The cargo well of a small carrier needs a closure at each end, 400 a year in all, that keeps loose items in, lets rain out, and leaves room below for an air duct and stop buttons. Heights are from the ground and lengths from the vehicle's middle: the well's side walls are 594 mm apart, the deck's 40 mm end tube has its top at 745 mm and runs from 710 to 750 mm, and the hull's cross tube has its top at 545 mm and runs from 570 to 610 mm. The well's floor is a hatch 2.5 mm thick with its top at 572.5 mm; it ends at 602 mm, and has a hand slot of 120 x 28 mm near each end. The guards of the two stop buttons are welded to the underside of the rear closure and to the deck's tube. Lashings hold the cargo itself, so only loose pieces of up to 10 kg lean on it in a stop, with about 40 N.

The deck's tube lies 140 mm further out than the hull's, so I join them with a slope, about 29 degrees from upright. It leaves the space beneath the overhang free, and loose things slide back to the floor.

The load is small and all four edges are held or folded, so 1 mm DC01 is enough. It is laser cut and folded twice. The upper lip lies on the deck's tube, where it is welded, and stops 2 mm short of the tube's outer face to leave a ledge for the bead.

At the foot I don't close the gap. The sheet ends 11 mm above the hull's tube, which gives a drain across the full 594 mm. Rain reaches it through the hatch's hand slot and through a slit of 4.5 mm between the hatch's end and the slope. Wet leaves can mat over both, so they must be swept off the floor. The sheet's lower edge would be floppy and sharp, so a lip of 12 mm is folded outward under the slope. All cut edges are rounded by 0.3 mm, because hands reach in here.

The model, in build123d:

```python
"""Well pan."""

from functools import cache
from build123d import *

EDGE_BREAK = 0.3  # on cut edges that a hand meets: a round, brushed onto the blank
DECK_L = 1500
DECK_Z = 745
WELL_T = 1
WELL_R = 1.5
WELL_X = 297
WELL_RIM_Y = 707
WELL_FOOT, WELL_LIP = (601, 557), 12  # each end stops short of the hull's tube, which leaves a drain 11 high across the whole well


def folded(line, t, r, plane=Plane.XY):
    """The section of a folded sheet: the metal lies left of the line, t thick, with bends of inside radius r."""
    points = [Vector(*p) for p in line]
    lefts = [Vector(a.Y - b.Y, b.X - a.X).normalized() for a, b in zip(points, points[1:])]
    bends = [(p, p + (a + b) * (t / (1 + a.dot(b))), a.cross(b).Z > 0) for p, a, b in zip(points[1:], lefts, lefts[1:])]
    other = [points[0] + lefts[0] * t, *(q for _, q, _ in bends), points[-1] + lefts[-1] * t]
    with BuildSketch() as section:
        Polygon(*points, *other[::-1], align=None)
        for p, q, turns_left in bends:
            fillet(section.vertices().sort_by_distance(p if turns_left else q)[0], r + t)
            fillet(section.vertices().sort_by_distance(q if turns_left else p)[0], r)
    return plane * section.sketch


def cut_edges(sheet, t):
    """The edges along which the two sides of a sheet, t thick, meet its cut outline."""
    sides = [face for face in sheet.faces() if 2 * face.area > 1.2 * t * face.outer_wire().length]
    rims = [edge for face in sides for edge in face.outer_wire().edges()]
    return [edge for edge in rims if rims.count(edge) == 1]


@cache
def make_well_pan(edge_break=EDGE_BREAK):
    """A sloping end of the cargo well, with a lip on the deck frame and one that stiffens it over the drain."""
    y, z = WELL_FOOT
    with BuildPart() as pan:
        extrude(folded([(y + WELL_LIP, z), (y, z), (WELL_RIM_Y, DECK_Z), (DECK_L / 2 - 2, DECK_Z)], WELL_T, WELL_R, Plane.YZ), amount=WELL_X, both=True)
        if edge_break:
            fillet(cut_edges(pan.part, WELL_T), edge_break)
    return pan.part


result = make_well_pan()
```
